At the outer end of each elevator half on a survey drone, a piece must close the hollow surface and turn on a fixed steel pin. The pin is 3 mm in diameter and stands 13 mm inboard out of the tailplane's last rib, on the hinge line. Taking that rib's face as zero, the elevator's two skins end 3.5 mm inboard. They are 0.7 mm thick, with a nose of 5.2 mm radius round the hinge line, and reach 42 mm behind that line to a trailing edge of 1.5 mm radius. In hot sun the elevator grows by about 0.8 mm and must not jam against the rib. The pin carries about 4 N while the surface swings 20° each way, without lubrication. 400 a year.

Heat decides the length. The outer face stops 1.5 mm short of the rib, nearly twice the expected growth, which leaves a visible rim of 2 mm in line with the skins.

Behind the rim a solid plug reaches 12 mm into the skins, set in by their thickness plus 0.15 mm for glue. It doubles as the bearing. Its 3.25 mm bore lets the pin turn and slide, and ends 1 mm beyond the pin's tip. The elevator therefore bottoms on the pin before it reaches the rib: 0.8 mm of growth leaves only 0.2 mm, which a sintering tolerance of about 0.3 mm can use up. Before the part is made, the bore must go 0.5 mm deeper, to 14.5 mm from the rib's face; 1 mm of floor remains behind it. About 11.5 mm of pin is engaged, and some 2.7 mm of material surrounds the bore at the nose.

PA12 runs dry on steel at 4 N without trouble. Laser sintering makes the blind bore and the wedge-shaped plug in one piece, and the same part fits both elevator halves.

The part in build123d (millimetres):

```python
"""Elevator tip.

x runs outboard along the hinge line from the elevator's first rib, y toward the trailing edge. The face of the last rib, the brief's zero, lies at x = 337.
"""

import math
from collections import namedtuple
from build123d import *

CUT = Mode.SUBTRACT
FLAP_WALL = 0.7
FIN = [(252, 1260, 1420, 1495, 8), (274, 1180, 1430, 1546, 10), (300, 1160, 1440, 1549, 10.5), (318, 1260, 1445, 1549, 10.5),
       (332, 1338, 1450, 1549, 10.3), (352, 1372, 1455, 1549, 10), (503, 1484, 1516, 1549, 6.5)]
FIN_TOP = FIN[-1][0]
FIN_CAP = 5
FIN_RIB_Z = 288.5
EDGE = 1.5
Flap = namedtuple("Flap", "start end chords radii travel tube")
ELEVATOR = Flap(51.5, 388.5, (42, 42), (5.2, 5.2), 20, (8, 7))
RUDDER = Flap(FIN_RIB_Z, FIN_TOP, (44, 30), (5.5, 5.5), 25, (8, 7))
TIP_CAP = 3.5
CAP_PLUG = 12
RUNNING = 0.25
TIP_GAP = 1.5
PIVOT_D, PIVOT_LENGTH = 3, 16


def between(a, b, t):
    return a + (b - a) * t


def flap_body(flap, start, end, inset=0):
    """A control surface along its hinge, from start to end as measured from its first rib: a round nose and a wedge."""
    def wire(x):
        t = x / (flap.end - flap.start)
        nose, tail, back = between(*flap.radii, t) - inset, EDGE - inset, between(*flap.chords, t) - EDGE
        sine = (nose - tail) / back
        a, b, c, d = ((x, y + r * sine, side * r * math.sqrt(1 - sine ** 2)) for y, r, side in ((0, nose, 1), (back, tail, 1), (back, tail, -1), (0, nose, -1)))
        return Wire([Edge.make_line(a, b), Edge.make_three_point_arc(b, (x, back + tail, 0), c), Edge.make_line(c, d), Edge.make_three_point_arc(d, (x, -nose, 0), a)])

    return Solid.make_loft([wire(start), wire(end)], ruled=True)


flap = ELEVATOR

length = flap.end - flap.start
with BuildPart() as cap:
    add(flap_body(flap, length - TIP_CAP, length - TIP_GAP))
    add(flap_body(flap, length - TIP_CAP - CAP_PLUG, length - TIP_CAP + 1, FLAP_WALL + 0.15))
    if flap is RUDDER:  # for a rudder's tip only; not used for this part
        add(flap_body(flap, length - TIP_GAP - 1, length + FIN_CAP - 0.5, 0.2) & Pos(length, 6.5, 0) * Box(20, 50, 20, align=(Align.CENTER, Align.MIN, Align.CENTER), mode=Mode.PRIVATE))
    with BuildSketch(Plane.YZ.offset(length)):
        Circle((PIVOT_D + RUNNING) / 2)
    extrude(amount=-PIVOT_LENGTH + 2, mode=CUT)

result = cap.part
```
